Inside a robot's upper arm, several drive shafts run one within another between two gear corners. This one drives the forearm's roll.

1. The two gear apexes are 545 mm apart.
2. At each end sits a bevel gear with a Ø30 bore, from 52.5 to 65 mm from its apex, with a keyway 3 wide and 1.4 deep. The gears carry the shaft's bearings. An open cup, Ø37, lies before each gear, free from 47.5 mm on.
3. Both gears must come off by hand; a 0.5 mm shim behind one of them sets the end play.
4. The shaft inside it is Ø22 and the one outside has a Ø34 bore. Each turns at its own speed, and none may touch.
5. Peak torque 3.1 N m, about 1,000 rpm.
6. Ten a year.

The neighbours leave a space between Ø22 and Ø34. A tube Ø32 outside and Ø24 inside takes it with 1 mm of room on each side. Under its own weight it sags only about 0.002 mm between its bearings; what uses up the room is bow. Drawn tube may be out of straight by 1.5 mm in a metre, which is 0.7 mm here, and two such tubes bowed toward each other would touch. So this one and its neighbours must be straightened to 0.2 mm over their length before their ends are turned. Even with a wall 0.4 mm too thick, that leaves 0.2 mm between them.

It is drawn 304 with only its ends turned, threaded and ground, which saves boring a 449 mm length. Each end has a Ø29.97 seat for the gear, a 3 x 8 key and an M28 x 1 thread. A nut in the gear's cup clamps the gear against the tube's own shoulder. One shoulder lies 65 mm from its apex and the other 65.5, which leaves the shim its place.

At 3.1 N m the shaft winds up by about 0.014°. The two keyseats are milled in one set-up, so they stay in line.

The part in CadQuery (millimetres):

```python
"""Upper arm shaft A4."""

import cadquery as cq

UPPER_ARM = 545
SLIP = 0.03  # a keyed gear on its journal
LEAD = 0.5
# nut: its thickness; hub: from the apex to the bearing
LEVELS = {
    4: {"journal": 30, "nut": 5, "hub": 58, "width": 7},
    5: {"journal": 20, "nut": 4, "hub": 40, "width": 7},
}
SHAFT_WALL = 3
SHAFT_STEP = 1
THREAD_RELIEF = (2, 0.7)
SHIM = 0.5
GEAR_KEY = {"width": 3, "length": 8, "sunk": 1.8}  # DIN 6885 A; sunk in the shaft


def tail_end(axis):
    return LEVELS[axis]["hub"] + LEVELS[axis]["width"]


def bearing_stop(axis):
    """Where a bearing's outer ring is backed, through its shim."""
    return tail_end(axis) + SHIM


def cup_floor(axis):
    return bearing_stop(axis + 1) + LEVELS[axis]["nut"]


def nut_end(axis, shoulder):
    """A shaft from its end to that shoulder: the ring nut's thread, and the gear's journal."""
    wide, deep = THREAD_RELIEF
    start, floor = bearing_stop(axis + 1) + LEAD, cup_floor(axis)
    step = floor + wide
    bore = LEVELS[axis]["journal"] / 2 - SHAFT_WALL
    thread = LEVELS[axis]["journal"] / 2 - SHAFT_STEP
    journal = (LEVELS[axis]["journal"] - SLIP) / 2
    return [
        (bore, start),
        (thread - deep, start),
        (thread, start + deep),
        (thread, floor),
        (thread - deep, floor),
        (thread - deep, step),
        (journal - 0.3, step),
        (journal, step + 0.3),
        (journal, shoulder),
        (LEVELS[axis]["journal"] / 2 + SHAFT_STEP, shoulder),
    ]


def through_shaft(span, axis):
    """A shaft that runs from corner to corner, with a gear on each end."""
    near = nut_end(axis, tail_end(axis))
    far = [(r, span - z) for r, z in nut_end(axis, tail_end(axis) + SHIM)]
    shaft = cq.Workplane("XZ").polyline(near + far[::-1]).close().revolve(360, (0, 0), (0, 1))

    # a keyseat on the shaft's +X side
    middle = (cup_floor(axis) + THREAD_RELIEF[0] + tail_end(axis)) / 2
    floor = LEVELS[axis]["journal"] / 2 - GEAR_KEY["sunk"]
    for z in (middle, span - middle):
        seat = cq.Workplane(cq.Plane((floor, 0, z), (0, 0, 1), (1, 0, 0)))
        shaft = shaft.cut(seat.slot2D(GEAR_KEY["length"], GEAR_KEY["width"]).extrude(GEAR_KEY["width"]))
    return shaft


result = through_shaft(UPPER_ARM, 4)
```
